A drawer in a demonstration machine is driven by a 42 mm stepper whose shaft is a lead screw. Design what holds that motor. One is made a year.

Datum: the screw's axis, with x across and z up.

- Motor: 22 mm pilot, four M3 threads on a 31 mm square.
- Two frame bars run parallel to the screw at x = ±40. They are 15 mm wide, and their tops lie at z = -8.
- Corner brackets stand on the bars behind the mount; their upright legs have a 3.4 mm hole 12 mm above the bar.
- An M5 x 0.5 sensor points along the screw at x = -27, z = 10.5, to see the drawer arrive.
- Thrust along the screw: 85 N rated, 125 N peak, both ways.
- The motor runs warm through eight-hour days, and needs a path for its heat.

Heat decides the material. A printed bracket would soften under a warm stepper, so I cut the mount from 5 mm 6061 plate, which leads the heat into the frame bars.

The motor is 42 mm square and its axis is only 8 mm above the bars, so its lower part has to sit between them. The plate is therefore T-shaped. A body 64.4 mm wide drops between the bars with 0.3 mm a side, and wings out to x = ±47.5 stand on their tops.

Two M3 threads at x = ±40, z = 4 take the brackets. They lie only 4 mm above the screw's axis, so the 125 N thrust hardly tips the plate.

The pilot hole is 22.3 mm, with four 3.4 mm holes round it, and the sensor has a 5.3 mm hole beside the motor. The laser cuts the whole outline and every hole in one setting, and only two holes are then tapped.

The part in CadQuery (millimetres):

```python
"""Slide mount. The origin is on the screw's axis, in the motor's face; y points up, as z does in the brief, and the thickness runs along z, away from the motor. Its wings stand on the guide bars, and lead the motor's heat into them."""

import cadquery as cq

SIDES = (-1, 1)
M3 = 3
CLEAR = {M3: 3.4}
BAR = 15
HALF = BAR / 2
GUSSET_HOLE = 12
NEMA17 = 42
NEMA17_HOLES = 31
NEMA17_PILOT = 22
RUNNER_TOP = 16
SENSOR_HOLE = 5.3
PAD = 2  # rubber pads
FLOOR_TOP = PAD + BAR
GUIDE_X = 40
THICK = 5
DRAWER = 5
DRAWER_Z = FLOOR_TOP + RUNNER_TOP
SLIDE_SCREW_Z = 25


def patch(x0, x1, y0, y1, radius):
    """A rounded plate between its edges."""
    return (
        cq.Workplane("XY")
        .center((x0 + x1) / 2, (y0 + y1) / 2)
        .rect(x1 - x0, y1 - y0)
        .extrude(THICK)
        .edges("|Z")
        .fillet(radius)
    )


SLIDE_HOME = (-27, DRAWER_Z + DRAWER / 2)  # x, and height above the floor

foot = FLOOR_TOP - SLIDE_SCREW_Z
body = patch(HALF - GUIDE_X + 0.3, GUIDE_X - HALF - 0.3, -NEMA17 / 2, NEMA17 / 2, 2)
wings = patch(-GUIDE_X - HALF, GUIDE_X + HALF, foot, NEMA17 / 2, 2)

mount = (
    body.union(wings)
    .faces(">Z")
    .workplane(origin=(0, 0, 0))
    .pushPoints([(0, 0)])
    .hole(NEMA17_PILOT + 0.3)
    .rarray(NEMA17_HOLES, NEMA17_HOLES, 2, 2)
    .hole(CLEAR[M3])
    .pushPoints([(SLIDE_HOME[0], SLIDE_HOME[1] - SLIDE_SCREW_Z)])
    .hole(SENSOR_HOLE)
    .pushPoints([(s * GUIDE_X, foot + GUSSET_HOLE) for s in SIDES])
    .hole(M3)
)

result = mount
```
